The outer end of a manipulator's forearm joins an upright swivel hub. The hub needs accurate bearing seats, and our mill cannot take the forearm's full length, so this end is a separate piece: it is welded to the hub, the hub is bored, and then it joins the forearm.

Datum: the joint with the forearm, x outward along its axis. The forearm is tube, 60.3 mm outside with a 10 mm wall, and the joint must be a flush butt weld. The hub is 84 mm across, its axis vertical at x = 190.

Air lines in a 14 mm bundle come along inside; all of them leave sideways, horizontally, through an M25 conduit gland at x = 60. The joint carries about 960 Nm of vertical bending. Painted, indoors, 40 a year.

The piece continues the forearm, so it is the same tube: S355, 60.3 × 10 mm. Equal walls give a full butt weld that can be ground flush, and the 40 mm bore lets the air lines run straight on. Bending at the joint is 960,000 / 17,200 = 56 MPa. That counts on a weld through the whole wall, and the joint can be welded from outside only. Square ends would fuse about 4 mm deep and stay open at the root, at 960,000 / 9,300 = 103 MPa. So this end is bevelled by 30°, down to a land of 1.5 mm at the bore, which takes it back 4.9 mm at the outside. The forearm's designer is asked for the same bevel on the end that meets it.

It is sawn to 162 mm and coped to the hub's 84 mm. On the centre line the hub's surface is at x = 148, and at the tube's flanks at about 161, so the blank is just long enough for the cope to close all round. The weld then follows the tube's whole outline, with no gap to fill.

The gland's 25 mm hole goes through one side wall at x = 60. Vertical bending is carried by the top and bottom of the tube, so a hole at mid-height costs the least strength. The 10 mm wall gives the gland's thread enough length without a boss.

The part in FreeCAD (millimetres):

```python
"""Forearm saddle."""

import FreeCAD as App
import Part
from FreeCAD import Vector

GLAND_BIG = 25
FOREARM = 1570
FOREARM_D = 60.3
FOREARM_WALL = 10
ROOT_LAND, BEVEL_DEEP = 1.5, 4.9  # the butt weld's bevel, 30 degrees: land left at the bore, depth at the outside
FOREARM_GLAND_X = 1440
SWIVEL_HUB_D = 84
FOREARM_END, SADDLE_LONG = FOREARM - 190, 162
UP = Vector(0, 0, 1)
AHEAD = Vector(1, 0, 0)
NEAR = Vector(0, -1, 0)


def make_forearm_saddle():
    # The forearm's coped end is a piece of its own, so that the swivel hub is bored on a short weldment; it is butt-welded on and ground flush
    outside, inside = FOREARM_D / 2, FOREARM_D / 2 - FOREARM_WALL
    root = inside + ROOT_LAND
    profile = Part.makePolygon([
        Vector(0, inside, 0),
        Vector(SADDLE_LONG, inside, 0),
        Vector(SADDLE_LONG, outside, 0),
        Vector(BEVEL_DEEP, outside, 0),
        Vector(0, root, 0),
        Vector(0, inside, 0),
    ])
    tube = Part.Face(profile).revolve(Vector(0, 0, 0), AHEAD, 360)

    hub = Part.makeCylinder(SWIVEL_HUB_D / 2, 2 * FOREARM_D, Vector(FOREARM - FOREARM_END, 0, -FOREARM_D), UP)
    # The gland's hole goes through the near wall only
    gland = Part.makeCylinder(GLAND_BIG / 2, FOREARM_D, Vector(FOREARM_GLAND_X - FOREARM_END, 0, 0), NEAR)
    return tube.cut(hub).cut(gland)


result = make_forearm_saddle()
Part.show(result)
```
